56 of these stand between the floor and lid of a flat, evacuated copper chamber, which makes 1.68 million a year. The two inner faces are 2.5 mm apart once the chamber is closed, and each post looks after a patch of about 10 × 10 mm. In service it is pressed by 10 N from the atmosphere and 5 N from the clamp; during a later soldering step, steam at 170 °C pulls on it with up to about 80 N, at the chamber's edge. It is joined to both plates at 850 °C in hydrogen, under a press and without filler, which would clog the porous parts round it. Those parts take their bores from the post, and vapor has to flow past.

The pull of up to 80 N on two filler-free joints governs. Copper posts bond to copper plates by diffusion if every end is pressed hard against its plate.

Each post is therefore 2.6 mm high, 0.1 mm more than its room, and the press crushes it to fit. That also evens out small differences in height among the 56.

The diameter is 3 mm. With edges rounded 0.2 mm, the flat end is 2.6 mm across, or 5.3 mm², so the joint sees up to 80 / 5.3 = 15 MPa. The post covers only 7% of its patch, which leaves the rest for vapor and wick.

At this volume a plain cylinder is cropped from wire and squared to height in one header blow, with no turning. Tumbling removes burrs. The wire must be oxygen-free copper, like the plates: in ordinary tough-pitch copper, hydrogen at 850 °C turns the oxide to steam, which cracks the metal from within.

CAD program (CadQuery, mm):

```python
"""Post."""

import cadquery as cq

DEPTH = 2.5
SQUEEZE = 0.1  # the post is so much taller than its room, and is crushed as the chamber shuts
POST_D = 3
POST_H = DEPTH + SQUEEZE
POST_EDGE = 0.2

result = (
    cq.Workplane("XY")
    .circle(POST_D / 2)
    .extrude(POST_H)
    .edges("%CIRCLE")
    .fillet(POST_EDGE)
)
```
